Design one half of a robot's hollow upper arm, split lengthwise at z 0; yours is the negative side, out to z −17.5. x runs from the shoulder's axis to the elbow's at x 240, y to the back.

- Root: its body ends at x 54. Its tongue, z −12.5 to −15.5, runs inside you to x 96, with a Ø14.2 socket at (66.5, 8.5) and an 8.2 mm slot at (88, 21).
- Elbow: a Ø48 disc turns from z −13.5 inward, on an axle with a Ø12.06 neck that you hold firmly. The next link folds 120° toward −y, and a gripper follows it.
- Belt, 8 mm wide, centred on z −2. One idler runs on a Ø4 pin at (111, 27.5). Another sits on a Ø14.5 tensioner at (199.5, 6.5), turned from outside; its head is Ø17.5 × 2.5.

Your half bears 2.5 N m at stall. Keep it light. Ten a year.

Light and stiff means a thin box. I print it in PETG on its outer face, so that the beads run along the arm.

Walls are 2 mm. The front is hollowed to leave room for the folded gripper, which makes the arm about 34 mm deep at its slimmest. Half the box has a section modulus of about 1,340 mm³ there: 2,500 / 1,340 = 1.9 MPa. Two cross ribs stiffen the walls and leave a lane for the belt.

A Ø14 post and a Ø8 peg enter the root's tongue and carry the moment, so the screws only clamp.

At the elbow the cheek is 3.5 mm thick, 0.5 mm clear of the disc, and the wall leading into it is thickened to match. Its 12 mm hole is reamed, and the axle's neck presses in.

The tensioner turns in a Ø21 post with a faced seat, its head flush with the outside. The idler's pin hole is reamed.

The model, in build123d:

```python
"""Upper arm far half."""

from functools import cache
from build123d import *

UPPER_L = 240
GAP = 0.5  # between printed faces that move past each other
FIT = 0.3  # on the diameter of a printed pocket
LEAD_IN = 0.4
DOWEL_D = 3
DOWEL_DEPTH = 6
B684 = (4, 9, 4)
B6700 = (10, 15, 4)
ARM_HALF, ARM_BACK_R, ARM_WALL = 17.5, 6, 2
ARM_BACK = [(0, 22), (120, 41), (UPPER_L, 22)]
ARM_FRONT = [(56, -19), (95, -7), (125, -0.3), (145, 1.3), (165, -0.4), (185, -4.8), (205, -12), (225, -21.5)]
ROOT_L = 54
ROOT_FRONT = -3
ROOT_R = 24.5
TONGUE_ROOM = 12.5
PEG_AT = (88, 21)
PEG_D = 8
SMALL_WHEEL = (-6.25, 2.25)
ARM_SCREWS, ARM_SCREW_Z, ARM_NUT_Z = [(66.5, 8.5), (125, 26), (199.5, 6.5)], 15, (-14.5, -9.25)
ARM_POST_D = 14
SLIM_POST_D = 9
ARM_BELT_Z = sum(SMALL_WHEEL) / 2
TOOTHED_IDLER_AT = (111, 27.5)
IDLER_ROOM = 12
IDLER_PIN = (B684[0], 20)
IDLER_PIN_DEPTH = 11
IDLER_SHOULDER = 2.6  # on the diameter of axle or pin; it bears on the inner ring only
THROW_ANGLE = 160
ECCENTRIC_D = 14.5
ECCENTRIC_HEAD = (17.5, 2.5)
ECCENTRIC_POST_D = 21
ECCENTRIC_SEAT_D = 18
ARM_DOWELS, ARM_RIBS = [(80, -6), (170, 4.5)], (100, 160)
BELT_LANE, RIB_WINDOW = 11, ((8, 20), (5.5, 13.5))  # the ribs leave these ways for belt and leads
ELBOW_R, CHEEKS = 24, (-14, 8)  # the fork's inner faces
LEAD_WAY_R = (12, 21.5)  # the ring in which the leads pass the elbow
FOLD_RELIEF, FOLD_RELIEF_AT, FOLD_RELIEF_ANGLE = (18, 14), (-9, -23), -25  # the arm's front wall ends short here, and lets the middle link fold in
AXLE_NECK_D = 12
UP = (Align.CENTER, Align.CENTER, Align.MIN)
CUT = Mode.SUBTRACT


def level(z):
    return Plane.XY.offset(z)


def layer(sketch, z0, z1, mode=Mode.ADD):
    """Extrudes a sketch between two heights."""
    extrude(Pos(0, 0, z0) * sketch, amount=z1 - z0, dir=(0, 0, 1), mode=mode)


def barrel(d, z0, z1, mode=Mode.ADD):
    """A boss or a bore between two heights, at the current locations."""
    with Locations((0, 0, min(z0, z1))):
        Cylinder(d / 2, abs(z1 - z0), align=UP, mode=mode)


def block(xs, ys, zs, mode=Mode.ADD):
    with Locations((sum(xs) / 2, sum(ys) / 2, sum(zs) / 2)):
        Box(abs(xs[1] - xs[0]), abs(ys[1] - ys[0]), abs(zs[1] - zs[0]), mode=mode)


def seat(d, mouth, floor):
    """A bore with a lead-in chamfer at its mouth."""
    barrel(d, mouth, floor, CUT)
    with Locations(Location((0, 0, mouth), (180 if floor < mouth else 0, 0, 0))):
        Cone(d / 2 + LEAD_IN, d / 2, LEAD_IN, align=UP, mode=CUT)


ECCENTRIC = Pos(ARM_SCREWS[2]) * Rot(0, 0, THROW_ANGLE)  # in the upper arm


def arm_outline():
    with BuildSketch() as outline:
        with BuildLine():
            Polyline(ARM_FRONT[-1], (UPPER_L, -8), *ARM_BACK[::-1], (0, ROOT_FRONT), (ROOT_L, ROOT_FRONT), ARM_FRONT[0])
            Spline(*ARM_FRONT)
        make_face()
    return outline.sketch


def arm_body(inset):
    """The arm between its two discs; with an inset, the room inside it."""
    with BuildPart() as body:
        outline = offset(arm_outline(), -inset, kind=Kind.INTERSECTION, mode=Mode.PRIVATE) if inset else arm_outline()
        layer(outline, inset - ARM_HALF, ARM_HALF - inset)
        back = body.edges().filter_by(Plane.XY).filter_by(lambda edge: edge.center().Y > ARM_BACK[0][1])
        fillet(back, ARM_BACK_R - inset)
    return body.part


def dowel_bosses(places, half):
    """Posts that meet at the parting face of two halves, each with a dowel's hole."""
    with Locations(*places):
        barrel(7.5, -half, half)
        for side in (-1, 1):
            seat(DOWEL_D, 0, side * DOWEL_DEPTH)


def idler_posts(d, size, half):
    """Two posts, at the current location, that hold an idler's inner ring between their shoulders."""
    for side in (-1, 1):
        barrel(d, ARM_BELT_Z + side * IDLER_ROOM / 2, side * half)
        barrel(size[0] + IDLER_SHOULDER, ARM_BELT_Z + side * size[2] / 2, side * half)


@cache
def upper_arm():
    """Both halves as one."""
    with BuildPart() as arm:
        add(arm_body(0))
        add(arm_body(ARM_WALL), mode=CUT)
        split(bisect_by=Plane.YZ.offset(ROOT_L))
        with Locations(PEG_AT):
            for side in (-1, 1):
                barrel(PEG_D, side * TONGUE_ROOM, side * (ARM_HALF - 1))

        with Locations((UPPER_L, 0)):  # the elbow's fork
            barrel(2 * (ELBOW_R + 0.6), *CHEEKS, CUT)
            block((-11, 0), (0, 2 * ELBOW_R), CHEEKS, CUT)
            barrel(2 * ELBOW_R, CHEEKS[1], ARM_HALF)
            barrel(2 * ELBOW_R, -ARM_HALF, CHEEKS[0])
        with BuildSketch(level(CHEEKS[1])):  # the leads' way round the hub
            with Locations((UPPER_L, 0)):
                Circle(LEAD_WAY_R[1])
                with Locations((-LEAD_WAY_R[1], 4)):
                    Rectangle(16, 24)
                Circle(8, mode=CUT)
        extrude(amount=ARM_HALF - ARM_WALL - CHEEKS[1], mode=CUT)
        with Locations((UPPER_L, 0)):
            for face, cheek in zip((-ARM_HALF, ARM_HALF), CHEEKS):
                seat(AXLE_NECK_D, face, cheek)

        for side in (-1, 1):  # posts for the first two screws
            with Locations(ARM_SCREWS[0]):
                barrel(ARM_POST_D, side * TONGUE_ROOM, side * (ARM_HALF - 1))
            with Locations(ARM_SCREWS[1]):
                barrel(ARM_POST_D - 1, ARM_BELT_Z + side * IDLER_ROOM / 2, side * (ARM_HALF - 1))
                barrel(SLIM_POST_D, 0, side * (ARM_HALF - 1))
        with Locations(TOOTHED_IDLER_AT):
            idler_posts(SLIM_POST_D, B684, ARM_HALF - 1)
            for side in (-1, 1):
                barrel(IDLER_PIN[0], ARM_BELT_Z, ARM_BELT_Z + side * IDLER_PIN_DEPTH, CUT)
        with Locations(ECCENTRIC):
            barrel(ARM_POST_D, ARM_BELT_Z + IDLER_ROOM / 2, ARM_HALF - 1)
            barrel(SLIM_POST_D - GAP, ARM_BELT_Z + B6700[2] / 2, ARM_HALF - 1)
            barrel(ECCENTRIC_POST_D, 1 - ARM_HALF, ARM_BELT_Z - IDLER_ROOM / 2)
            barrel(ECCENTRIC_D + FIT, -ARM_HALF, ARM_BELT_Z, CUT)
            seat(ECCENTRIC_SEAT_D, -ARM_HALF, ECCENTRIC_HEAD[1] - ARM_HALF)
        with Locations(*ARM_SCREWS):
            Hole(4.1 / 2)
            barrel(8.6, ARM_SCREW_Z, ARM_HALF, CUT)
        for at, z in zip(ARM_SCREWS, ARM_NUT_Z):
            with BuildSketch(level(z)):
                with Locations(at):
                    RegularPolygon((7 + FIT) / 2, 6, major_radius=False)
            extrude(amount=-ARM_HALF - z, mode=CUT)
        dowel_bosses(ARM_DOWELS, ARM_HALF - 1)
        with BuildPart(mode=Mode.PRIVATE) as ribs:  # they stiffen the walls and keep the leads off the belt
            for x in ARM_RIBS:
                xs = (x - ARM_WALL / 2, x + ARM_WALL / 2)
                for side in (-1, 1):
                    block(xs, (-ROOT_R, 2 * ROOT_R), (ARM_BELT_Z + side * BELT_LANE / 2, side * ARM_HALF))
                block(xs, *RIB_WINDOW, CUT)
            block((UPPER_L - ELBOW_R - 6, UPPER_L - 8), (-ELBOW_R, 2 * ELBOW_R), (-ARM_HALF, CHEEKS[0]))  # the far cheek's root
            add(arm_body(1), mode=Mode.INTERSECT)
        add(ribs.part)
        with BuildSketch(Plane((UPPER_L, 0, 0))):
            with Locations(Rot(0, 0, FOLD_RELIEF_ANGLE) * Pos(FOLD_RELIEF_AT)):
                Rectangle(*FOLD_RELIEF)
            Circle(ELBOW_R, mode=CUT)
        extrude(amount=ARM_HALF - ARM_WALL, both=True, mode=CUT)
    return arm.part


whole = upper_arm()
keep = Keep.BOTTOM

with BuildPart() as half:
    add(whole)
    split(bisect_by=Plane.XY, keep=keep)

result = half.part
```
